- The finger segment next to the palm in a robot hand; 600 a year, in full view.
- Datum: knuckle axis, finger straight; y to the back, z to the tip.
- Knuckle: a fixed block 12 mm wide, up to z 9.5 and forward to y −12. Inside it a crank, 12.26 mm over its ends, drives the segment through a 3.47 mm square shaft with 1.63 N m, over 90°.
- Outer joint: a 2.01 mm pin, 12 mm long, at z 46.5. The next segment's tongue is 7 mm wide and folds forward by 84°.
- A link's 2.01 mm pin sits at (2.8, 49.5).
- Another link, 1.5 mm thick, runs through the segment from (3.8, 4.5) to (−5.8, 48.9). In a fist it loads the outer joint with about 640 N.
- Neighbouring fingers leave 16.6 mm of width.
- Two thread-cutting pan head screws, 1.2 × 2 mm, go into one flank at (−4.2, 18.5) and (−4.2, 24.5).

The segment is a fork at both ends with a passage between. I mill it from 7075, because the square shaft bears on thin cheeks. Each cheek is 1.6 mm thick and takes 0.8 N m, which presses the sides of the square with roughly 125 MPa. A milling cutter can't leave the square's sharp corners, so it is wire-cut through both cheeks in one pass.

The root fork is 12.3 mm wide inside, just over the crank's ends, and 15.5 mm outside. It reaches z 15.5, past the block, whose front stands at the segment's z 12 in a fist, with 3.2 mm corner radii for the cutter.

A 9.5 mm bore lets the link change its slant as the finger bends. It opens into a notch 7.2 mm wide on the palm side, which starts at z 30.5 and gives the next segment room to fold. The same width forms the outer fork. Its walls hold the joint pin over 2.4 mm a side: 640 / (2 × 2 × 2.4) = 67 MPa.

Both pins sit tight in 2 mm holes. The skin tapers towards the tip, and one flank has two small screw recesses.

The part in FreeCAD (millimetres):

```python
"""First phalanx."""

import math
import FreeCAD as App
import Part
from FreeCAD import Vector

LENGTH = 46.5  # joint to joint
PIN_D = 2
SECOND_ANCHOR = (2.8, 3)
FORK_W = 7.2
CHEEK_R, STRADDLE_W = 5.5, 12.3
FIRST_BORE = 9.5
SIDE_DIMPLES = ((-4.2, 18.5), (-4.2, 24.5))
SIDE_DIMPLE_D = 2.5
SIDE_DIMPLE_X = -5.6
DIMPLE_PILOT = 0.95
SQUARE = 3.5


def heading(a, b):
    return math.degrees(math.atan2(b[1] - a[1], b[0] - a[0]))


def chained(corners):
    """A wire from corners (start, middle, end), joined by straight lines; a sharp corner has no middle."""
    edges = []
    for (start, middle, end), following in zip(corners, corners[1:] + corners[:1]):
        if middle is not None:
            edges.append(Part.Arc(start, middle, end).toShape())
        if end.distanceToPoint(following[0]) > 1e-6:
            edges.append(Part.LineSegment(end, following[0]).toShape())
    return Part.Wire(edges)


def around(*circles):
    """The outline that runs anticlockwise round circles (u, v, radius); a negative radius is a hollow, 0 a corner."""
    normals = [heading(a, b) - math.degrees(math.acos((a[2] - b[2]) / math.dist(a[:2], b[:2])))
               for a, b in zip(circles, circles[1:] + circles[:1])]
    corners = []
    for (u, v, radius), come, go in zip(circles, normals[-1:] + normals[:-1], normals):
        sweep = (go - come) % 360 - (360 if radius < 0 else 0)
        angles = [math.radians(come + sweep * k / 2) for k in range(3)]
        spots = [Vector(u + radius * math.cos(t), v + radius * math.sin(t), 0) for t in angles]
        corners.append((spots[0], spots[1] if radius else None, spots[2]))
    return chained(corners)


def box_outline(u0, u1, v0, v1, r0, r1=None):
    """A rounded rectangle; r0 rounds the corners at v0, r1 those at v1 (the same if left out)."""
    r1 = r0 if r1 is None else r1
    return around((u0 + r0, v0 + r0, r0), (u1 - r0, v0 + r0, r0), (u1 - r1, v1 - r1, r1), (u0 + r1, v1 - r1, r1))


def along_x(wire, x0, x1):
    """Extrude an outline drawn in (y, z)."""
    face = Part.Face(wire)
    face.Placement = App.Placement(Vector(x0, 0, 0), App.Rotation(Vector(1, 1, 1), 120))
    return face.extrude(Vector(x1 - x0, 0, 0))


def along_y(wire, y0, y1):
    """Extrude an outline drawn in (x, z)."""
    face = Part.Face(wire)
    face.Placement = App.Placement(Vector(0, y1, 0), App.Rotation(Vector(1, 0, 0), 90))
    return face.extrude(Vector(0, y0 - y1, 0))


def rod(at, way, d, length):
    return Part.makeCylinder(d / 2, length, Vector(*at), Vector(*way))


def rounded_loft(rows):
    """A phalanx's skin through rows: z, half width, y of the palm side and of the back, and their corner radii."""
    wires = [box_outline(-w, w, y0, y1, r0, r1).translated(Vector(0, 0, z)) for z, w, y0, y1, r0, r1 in rows]
    return Part.makeLoft(wires, True, False, False, 8)


FIRST_ROWS = [
    (-7, 7.75, -8.2, 5.7, 4.6, 3.2),
    (8, 7.7, -8.5, 5.8, 5, 3.6),
    (27, 7.1, -8.3, 5.5, 5.4, 4.2),
    (LENGTH + 7, 6.6, -7.9, 5.2, 4.8, 3.4),
]

# The outer joint, the bore's y, and the arch, the fork and the notch as (end z, corner radius)
joint, bore_y = (0, LENGTH), -0.7
arch, fork, notch = (15.5, 3.2), (LENGTH - 5, 2.05), (LENGTH - 16, 3.55)

y, z = joint
first_side_view = around(
    (0, 0, CHEEK_R),
    (8, 3, 0),
    (8, z, 0),
    (SECOND_ANCHOR[0], z + SECOND_ANCHOR[1], 2.3),
    (0, z, 4.5),
    (-7.7, z - 3.1, -3.3),
    (-11, z - 8, 0),
    (-9.5, 22, 0),
)

NOTCH_FLOOR = 1.5  # behind the outer joint's pin

phalanx = rounded_loft(FIRST_ROWS).common(along_x(first_side_view, -10, 10))

cuts = [
    along_y(box_outline(-STRADDLE_W / 2, STRADDLE_W / 2, -15, *arch), -12, 12),
    along_y(box_outline(-FORK_W / 2, FORK_W / 2, fork[0], 70, fork[1]), -12, 12),
    along_y(box_outline(-FORK_W / 2, FORK_W / 2, notch[0], 70, notch[1]), -12, joint[0] + NOTCH_FLOOR),
    rod((0, bore_y, 0), (0, 0, 1), FIRST_BORE, notch[0] + 4),
    Part.makeBox(20, SQUARE, SQUARE, Vector(-10, -SQUARE / 2, -SQUARE / 2)),
]
for y, z in (joint, (joint[0] + SECOND_ANCHOR[0], joint[1] + SECOND_ANCHOR[1])):
    cuts.append(rod((-20, y, z), (1, 0, 0), PIN_D, 40))
for y, z in SIDE_DIMPLES:
    cuts.append(rod((SIDE_DIMPLE_X, y, z), (-1, 0, 0), SIDE_DIMPLE_D, 4))
    cuts.append(rod((SIDE_DIMPLE_X, y, z), (1, 0, 0), DIMPLE_PILOT, 4))

for tool in cuts:
    phalanx = phalanx.cut(tool)

result = phalanx.removeSplitter()
Part.show(result)
```
